We need 10,000 tubes a year for the middle of a robot joint. The tube turns with the joint's output, carries that angle to an encoder ring at the far end, and keeps the wires inside off the motor shaft.

Heights count from the floor of its seat in the output flange, a bore of 23.04 mm, 9 mm deep.
- Up to 4 mm: a rubber grommet in the tube's bore, which leaves 18 mm open.
- 11 to 123 mm: the hollow motor shaft, 24 mm inside, at up to 2020 rpm.
- 123.5 to 126.5 mm: a fixed plastic bush, bore 23.06 mm.
- From 127 mm: the encoder ring, bore 22.02 mm, its hub ending at 134 mm. Its height sets a 0.5 mm reading gap. Two M2 set screws press inward at 132.2 mm, 90° apart, and must always find the same zero.

A plug of 16 × 7.4 mm has to pass through. Apart from the set screws' pressure, the only load is friction. The ring comes off for repairs.

The plug's diagonal is 17.6 mm and must pass the grommet's 18 mm, so the bore is 19 mm. Outside, 23 mm leaves 0.5 mm to the spinning shaft. The wall between is 2 mm.

I turn the tube all over from drawn 6061-T6 instead of using it as drawn, for the sake of its two fits: seat and bush leave it 0.04 and 0.06 mm, and drawn tube can be off size or out of round by 0.1 mm or more. The flange end is bonded into its seat, and the bush steadies the other end.

At 127 mm the tube steps down to 22 mm. The ring rests on this 0.5 mm shoulder, so the tube adds only one turned length to its reading gap. Eight more lengths add to it, from the flange through gear and housing to the read head and the ring itself. At ±0.05 mm each, the nine could take 0.45 of the 0.5 mm, so the gap is measured at assembly and set with shims under the ring or the read heads.

The last 3.5 mm carry two flats, 0.3 mm deep and 90° apart, for the set screws. Any burr that a screw raises stays below the round, so the ring still slides off. But flats alone would bring its angle back only to about 1°: at that tilt a screw's end, 1 mm wide, stands just 0.01 mm further out, and friction holds it there.

So one flat has a groove along the tube, 0.4 mm deep, 0.6 mm wide at its floor and 1.4 mm at its mouth. The screw's end is too wide for the floor and wedges between the flanks. At 45° a flank turns the ring with two thirds of the screw's force ((1 - 0.2) / (1 + 0.2)), and friction in the ring's bore resists with only a fifth, so the end slides on until both flanks hold it. This screw goes in first, while the ring is turned to and fro until the end drops into the groove. Once it is tight, the other is tightened on its flat. In this order they always push the ring's 0.02 mm of play to the same side. Even if friction kept half of that play, the ring would be only 0.05° off (0.01 mm at a radius of 10.5 mm). The groove is open at the tube's end, so it suits any shims under the ring.

The wall is 1.2 mm under the flats and 0.8 mm under the groove. Friction hardly loads it, but each screw, tightened to 0.1 N m, presses with about 250 N (0.1 / (0.2 × 0.002)). To punch through at the groove, it would have to shear 2.5 mm². That makes 100 MPa, half of what 6061-T6 bears, and the ring's hub keeps the tube from going oval.

The part in FreeCAD (millimetres):

```python
"""Size 4 cable tube. It brings the output's angle to the encoder's ring. Its shoulder sets the ring's height, and the groove in one of its flats the ring's zero.
Drawn in the joint's coordinates: the floor of the seat in the output flange, from which the brief counts heights, lies at z = -79."""

import FreeCAD as App
import Part
from FreeCAD import Vector

CARRIER = 5
PLATE = 2
PILLAR = 18
RING_HUB = 8.5
SET_SCREW_ANGLES = (0, 270)
RING_SEAT, RING_SHOULDER, RING_FLAT, RING_FLAT_LENGTH, CABLE_TUBE_WALL = 1.5, 0.5, 0.3, 3.5, 2  # its seat on the cable tube
RING_GROOVE, RING_GROOVE_DEPTH = 0.6, 0.4  # the zero groove's floor, narrower than a set screw's end, and its depth below the flat

gear_height = 48
z_output = -72  # the gear's output face
flange = 8
web = 5
tube_r = 11  # the cable tube under the output encoder's ring
stack = 25
overhang = 6.5

tube_body_r = tube_r + RING_SHOULDER
tube_bore_r = tube_body_r - CABLE_TUBE_WALL
z_gear = z_output + gear_height
z_web = z_gear + web
z_stack = z_web + 1 + overhang
z_coils = z_stack + stack + overhang
z_carrier = z_coils + 1.5
z_deck = z_carrier + CARRIER
z_plate = z_deck + PILLAR + PLATE
z_under = z_output - flange
z_tube = z_under + 1
z_tube_end = z_plate + RING_HUB


def profile(*points):
    """A face with a closed outline through the points."""
    corners = [Vector(*p) for p in points]
    return Part.Face(Part.makePolygon(corners + corners[:1]))


def around(r, angles, z=0):
    """Places on a circle, each with its x pointing outward."""
    return [
        App.Placement(Vector(0, 0, 0), App.Rotation(Vector(0, 0, 1), a)) * App.Placement(Vector(r, 0, z), App.Rotation())
        for a in angles
    ]


shoulder = z_plate + RING_SEAT
tube = profile(
    (tube_bore_r, 0, z_tube),
    (tube_body_r - 0.3, 0, z_tube), (tube_body_r, 0, z_tube + 0.3),
    (tube_body_r, 0, shoulder), (tube_r, 0, shoulder),
    (tube_r, 0, z_tube_end - 0.2), (tube_r - 0.2, 0, z_tube_end),
    (tube_bore_r + 0.5, 0, z_tube_end), (tube_bore_r, 0, z_tube_end - 0.5),
).revolve(Vector(0, 0, 0), Vector(0, 0, 1), 360)

places = around(tube_r, SET_SCREW_ANGLES, z_tube_end)
flat = Part.makeBox(2 * RING_FLAT, tube_r, RING_FLAT_LENGTH, Vector(-RING_FLAT, -tube_r / 2, -RING_FLAT_LENGTH))
for place in places:
    tube = tube.cut(flat.transformed(place.toMatrix()))

# The first set screw's end wedges between this groove's flanks of 45 degrees. It is tightened before the other.
low, half = RING_FLAT + RING_GROOVE_DEPTH, RING_GROOVE / 2
groove = profile((-low, -half, 0), (0, -half - low, 0), (0, half + low, 0), (-low, half, 0))
groove = groove.extrude(Vector(0, 0, -RING_FLAT_LENGTH))
tube = tube.cut(groove.transformed(places[0].toMatrix()))

result = tube.removeSplitter()
Part.show(result)
```
